- Spreads the push of a leg brace over the outer side and back of the left thigh.
- Datum: the knee's axis for height; the leg's middle for distances outward and to the rear.
- A metal stay, 56 high and centred 148 up, backs it from outside and is glued to it. From its front end to 6 forward the stay is only 36 high, clear of the straps; it reaches its full height 4 to the rear. The stay's inner face lies 75.5 outward, turns a 56.5 radius and lies 63 to the rear, ending 19 past the middle.
- Four M5 button heads (9.5 across, 2.75 high) stand in from the stay at 28 and 2 forward, 136 and 160 up. They must not press on the leg.
- Two straps are riveted on at 96 and 176 up, 17 and 30 forward. A cloth wing is riveted behind, 9 past the middle, at 130, 148 and 166 up. The rivets' inner heads stand 2.4 in from the shell.
- A foam liner, 6 thick, lies inside the shell on hook-tape coins and covers the rivets' heads.
- The calf cuff swings up behind the bent knee; keep clear there below 110.
- Push: 740 N, carried by the stay. 60 yearly.

The stay carries the load, so the shell only has to spread it and keep its shape. I mill the outline from 3 mm ABS sheet and shape it over a form. At 60 a year that needs no mould.

The sheet follows the stay's inner face round its 56.5 mm radius and ends with it, 19 mm past the leg's middle. The cloth wing takes over from there.

The four holes over the stay's screws are 10.5 mm across. The 2.75 mm heads sit inside the 3 mm sheet and don't reach the leg.

At the side the shell runs from 75 to 195 mm above the knee, so both straps have material under them. Behind the leg its lower edge rises to 118 mm, above the calf cuff's path. The step between the two is sloped and rounded to 5 mm. Rivet holes are 4.1 mm, for 4 mm rivets.

The model, in CadQuery:

```python
"""Thigh shell left."""

import cadquery as cq

CUFF_BOLT = (-7, -148)
SHELL_T = 3
STAY_T = 6
THIGH_CUFF = (74, -92, 61.5, 55, SHELL_T)
THIGH_STRAPS = (96, 176)
THIGH_CUFF_Z = (75, 118, 195)
LAP, LAP_RIVETS, WING_RIVETS = 30, (7, 20), tuple((-9, z) for z in (-18, 0, 18))
CUFF_SCREWS = tuple((y, z) for y in (-28, -2) for z in (-12, 12))
RIVET_HOLE = 4.1


def cuff_band(cuff, end, t, heights):
    """A strip round the leg that is cut back behind the knee, so that thigh and calf cuff pass each other; an ear stays at each side for a strap."""
    half, front, rear, r, _ = cuff
    edge, waist, far = heights
    outer, inner = t / 2, -t / 2
    band = (
        cq.Workplane("XY", origin=(0, 0, edge))
        .moveTo(half + outer, front + r)
        .lineTo(half + outer, rear - r)
        .tangentArcPoint((half - r, rear + outer), relative=False)
        .lineTo(end, rear + outer)
        .lineTo(end, rear + inner)
        .lineTo(half - r, rear + inner)
        .tangentArcPoint((half + inner, rear - r), relative=False)
        .lineTo(half + inner, front + r)
        .close()
        .extrude(far - edge)
    )
    ear, back = front + r + LAP + 2, rear - r - 2
    scallop = (
        cq.Workplane("YZ", origin=(-200, 0, 0))
        .polyline([(front, edge), (ear, edge), (back, waist), (2 * rear, waist), (2 * rear, edge - 1), (front, edge - 1)])
        .close()
        .extrude(400)
        .edges("|X")
        .edges(cq.selectors.BoxSelector((-201, ear - 1, edge - 0.5), (201, back + 1, waist + 1)))
        .fillet(5)
    )
    return band.cut(scallop)


def lap_rivets(cuff, heights):
    return [(cuff[1] + cuff[3] + y, z) for z in heights for y in LAP_RIVETS]


STAY_Z = -CUFF_BOLT[1]
STAY_END = THIGH_CUFF[3] - THIGH_CUFF[0]


def wing_holes(z):
    return (
        cq.Workplane("XZ", origin=(0, THIGH_CUFF[2] - SHELL_T, 0))
        .pushPoints([(x, z + dz) for x, dz in WING_RIVETS])
        .circle(RIVET_HOLE / 2)
        .extrude(-(3 * SHELL_T + STAY_T))
    )


def make_thigh_shell():
    """The outer side and the back of the thigh cuff; the stay's screws lie sunk in it."""
    side = cq.Workplane("YZ", origin=(THIGH_CUFF[0] - SHELL_T, 0, 0))
    screws = side.pushPoints([(y, z + STAY_Z) for y, z in CUFF_SCREWS]).circle(10.5 / 2).extrude(2 * SHELL_T)
    rivets = side.pushPoints(lap_rivets(THIGH_CUFF, THIGH_STRAPS)).circle(RIVET_HOLE / 2).extrude(2 * SHELL_T)
    return (
        cuff_band(THIGH_CUFF, STAY_END, SHELL_T, THIGH_CUFF_Z)
        .cut(screws)
        .cut(rivets)
        .cut(wing_holes(STAY_Z))
    )


result = make_thigh_shell()
```
